- Holds a dial thermometer in the wall of a smoker's cook chamber, or a screw plug where no gauge is fitted.
- Two go into a curved door, 6 mm plate with a 305 mm outside radius; one goes into a flat 6 mm end plate. All the plate is mild steel.
- The gauge has a G1/2 parallel thread 14 mm long, then a hexagon 10 mm high, then a 76 mm dial. Its 90 mm stem passes through into the smoke. The plug has the same thread.
- A spanner must reach the hexagon.
- Wall at 135 °C in use, outdoors.
- Three per smoker: 900 a year.

A 6 mm wall is too thin for a 14 mm thread, so the thread gets its own body. It is a plain turned sleeve of S235, which welds readily to the mild steel door and end plate and takes the same paint.

The outside is 30 mm. Round the 20.96 mm thread that leaves 4.5 mm of wall for the weld and the spanner's torque. The thread runs right through, so the stem passes and either end may face out.

Length is 32 mm. Set flush with the inside of the wall, the socket stands 26 mm proud. The gauge's 14 mm of thread then ends 12 mm above the plate, away from the weld's distortion. The hexagon is lifted clear of the door, and the back of the dial sits 36 mm above it. One shape serves both the curved and the flat wall.

CAD program (FreeCAD, mm):

```python
"""Gauge socket."""

import FreeCAD as App
import Part
from FreeCAD import Vector

GAUGE_THREAD = 20.955
SOCKET_D, SOCKET_L = 30, 32

socket = Part.makeCylinder(SOCKET_D / 2, SOCKET_L)
bore = Part.makeCylinder(GAUGE_THREAD / 2, SOCKET_L)

result = socket.cut(bore)
Part.show(result)
```
